On a pallet vehicle, four feet of the load deck stand on the overhanging flange of a frame rail, which would twist under them; this part carries the load of one such foot, up to 5 kN, straight down to a girder. Taking the foot's axis and the floor as datum, the girder's top face is at 203 mm and the rail's underside at 390 mm. The rail's flange ends 22 mm inboard of the axis and the girder's 23 mm outboard, and the ends of two M8 screws stick out under the rail 34 mm from the axis, fore and aft. Yearly need: 480.

A short post in pure compression needs no shaping, so this is S235 square bar, 20 x 20 mm, sawn to 187 mm. That is exactly the gap between girder and rail, and both ends are welded.

The load gives 5,000 / 400 = 12.5 MPa. At this length a 20 mm bar is far too stocky to buckle, so the room for welding decides the section. Centred under the foot, it leaves 12 mm to the edge of the rail's flange and 13 mm to the girder's, enough for a fillet weld all round. The foot's screws stay 20 mm clear of it.

A tube would save a few hundred grams, but its thin ends would have to meet both plates just as squarely. Solid bar is simpler to cut and weld.

The model, in build123d:

```python
"""Rail strut. Stands on a girder and bears the top rail under an outer levelling foot.
The z axis is the foot's axis; z = 0 is the girder's top face, 203 above the floor."""

from build123d import *

BASE_TOP = 400
DECK_T = 2
FRAME_TOP = BASE_TOP - DECK_T
HEAVY_T = 8
GIRDER_Z = 195
STRUT_W, STRUT_L = 20, FRAME_TOP - GIRDER_Z - 2 * HEAVY_T


def both(size):
    return -size / 2, size / 2


def block(x, y, z, mode=Mode.ADD):
    with Locations((sum(x) / 2, sum(y) / 2, sum(z) / 2)):
        Box(x[1] - x[0], y[1] - y[0], z[1] - z[0], mode=mode)


with BuildPart() as part:
    block(both(STRUT_W), both(STRUT_W), (0, STRUT_L))

result = part.part
```
